Four thousand of these a year will carry a small indoor robot. The wheel takes a rubber tyre and turns with a plastic motor shaft. Use the wheel's middle plane and axis as datum.

- Tyre: 10 mm wide, free bore 57.7 mm, to be stretched about 2% and stay put.
- Shaft: 5.4 mm diameter, 3.7 mm over two flats, ending 0.2 mm inward of the middle plane. The last 7.8 mm is free.
- A 2.2 × 8 mm tapping screw enters the shaft's end. Its head is 4.2 mm across and 1.8 mm high, and must not pass the tyre's outer face.
- The motor plate is 8 mm inward. Bolt heads stand 2.4 mm off it, reaching 25.1 mm from the axis.
- Load: 16 N radial and 0.08 N m at stall.

The mould should open in one line, without slides.

ABS, injection moulded, suits 4,000 a year, and every feature pulls along the axle. The parting is on the middle plane, with 1° draft on the rim and bosses.

The rim is 59 mm across and 10 mm wide, which stretches the tyre 2.2%. A 0.25 mm bead round its middle bites into the rubber. The 1.8 mm rim wall leaves a bore of over 55 mm, wider than the circle that the motor's bolt heads reach.

Six petal spokes, 2.4 mm thick, join the rim to a 21 mm disc. Small fillets ease them into the rim. At the disc only six of their twelve corners are rounded; the other six are drawn sharp and must get the same 0.6 mm radius before the mould is cut.

A 9 mm boss reaches 7.2 mm inward and grips 7 mm of shaft. Its socket is 0.04 mm under the shaft's size for a push fit; the flats carry the torque. The 1.5 mm floor stops on the shaft's end. The screw head sits in a 5 mm recess, about 1 mm below the hub's face.

The part in CadQuery (millimetres):

```python
"""Wheel. The parting lies on z = 0, the outer face looks up."""

import math
import cadquery as cq

SHEET = 1.21  # 18 gauge
DECK_W = 104
TYRE_W = 10
TRACK = 120
RIM_D, RIM_WALL = 59, 1.8
BEAD_H, BEAD_W = 0.25, 1.4  # bites into the tyre
DRAFT = 1
WEB, WEB_BELOW, WHEEL_FILLET = 2.4, 0.8, 0.6
SPOKES = 6
SPOKE_EDGE = [(5, 1.8), (18, 6.6), (28.2, 3.2)]  # root, widest place and tip of a petal
DISC_D = 21
HUB_D, HUB_OUT = 12, 4.2
BOSS_D = 9
HUB_RECESS = 5
HUB_PRESS, HUB_SEAT, HUB_FLOOR = 0.04, 7, 1.5
HUB_SCREW_D = 2.2
SHAFT_D = 5.4
SHAFT_FLAT = 3.7
SHAFT_OUT = 9
SHAFT_END = DECK_W / 2 - SHEET + SHAFT_OUT - TRACK / 2  # from the wheel's middle; the hub's floor is screwed down on it


def two_flats(diameter, across):
    return cq.Sketch().circle(diameter / 2).rect(2 * diameter, across, mode="i").clean()


rim, half = RIM_D / 2, TYRE_W / 2
lean = half * math.tan(math.radians(DRAFT))
edge = [(rim + BEAD_H, BEAD_W / 2), (rim, BEAD_W), (rim - lean, half), (rim - RIM_WALL + lean, half), (rim - RIM_WALL, 0)]
wheel = (
    cq.Workplane("XZ")
    .polyline(edge + [(r, -z) for r, z in reversed(edge[:-1])])
    .close()
    .revolve(360, (0, 0, 0), (0, 1, 0))
)

upper = [cq.Vector(x, y, 0) for x, y in SPOKE_EDGE]
lower = [cq.Vector(x, -y, 0) for x, y in SPOKE_EDGE]
outline = [
    cq.Edge.makeThreePointArc(*lower),
    cq.Edge.makeThreePointArc(*upper),
    cq.Edge.makeLine(upper[0], lower[0]),
    cq.Edge.makeLine(upper[2], lower[2]),
]
petal = cq.Face.makeFromWires(cq.Wire.combine(outline)[0])
petals = petal.fuse(*[petal.rotate((0, 0, 0), (0, 0, 1), 360 * k / SPOKES) for k in range(1, SPOKES)]).clean()
disc = cq.Face.makeFromWires(cq.Wire.makeCircle(DISC_D / 2, cq.Vector(0, 0, 0), cq.Vector(0, 0, 1)))
web = petals.fuse(disc).clean().Faces()[0]
web = web.fillet2D(WHEEL_FILLET, sorted(web.Vertices(), key=lambda v: v.Center().Length)[:SPOKES])
wheel = wheel.union(
    cq.Workplane(obj=cq.Solid.extrudeLinear(web, cq.Vector(0, 0, WEB))).translate((0, 0, -WEB_BELOW))
)


def on_rim(edge):
    middle = edge.positionAt(0.5)
    return abs(math.hypot(middle.x, middle.y) - rim + RIM_WALL) < lean / 2


wheel = (
    wheel.edges()
    .filter(lambda edge: on_rim(edge) and edge.Length() < 3 * SPOKE_EDGE[-1][1])
    .fillet(WHEEL_FILLET)  # petals into the rim
)

hub = cq.Workplane("XY").circle(HUB_D / 2).extrude(HUB_OUT, taper=DRAFT)
boss = cq.Workplane("XY").circle(BOSS_D / 2).extrude(HUB_SEAT - SHAFT_END, taper=DRAFT).mirror("XY")
wheel = wheel.union(hub).union(boss)
wheel = wheel.faces(cq.selectors.NearestToPointSelector((0, 0, HUB_OUT))).edges().fillet(0.5)
wheel = wheel.edges(
    cq.selectors.BoxSelector((-7, -7, -WEB_BELOW - 0.2), (7, 7, WEB - WEB_BELOW + 0.2), boundingbox=True)
).fillet(WHEEL_FILLET)

# TT motor shaft, 5.4 with two flats
shaft = (
    cq.Workplane("XY", origin=(0, 0, SHAFT_END))
    .placeSketch(two_flats(SHAFT_D - HUB_PRESS, SHAFT_FLAT - HUB_PRESS))
    .extrude(-HUB_SEAT)
)
recess = (
    cq.Workplane("XY", origin=(0, 0, SHAFT_END + HUB_FLOOR))
    .circle(HUB_RECESS / 2)
    .extrude(HUB_OUT, taper=-DRAFT)
)
screw = cq.Workplane("XY").circle(HUB_SCREW_D / 2 + 0.2).extrude(TYRE_W, both=True)
wheel = wheel.cut(shaft).cut(recess).cut(screw)
wheel = wheel.newObject(wheel.faces("<Z").val().innerWires()[0].Edges()).chamfer(0.3)

result = wheel
```
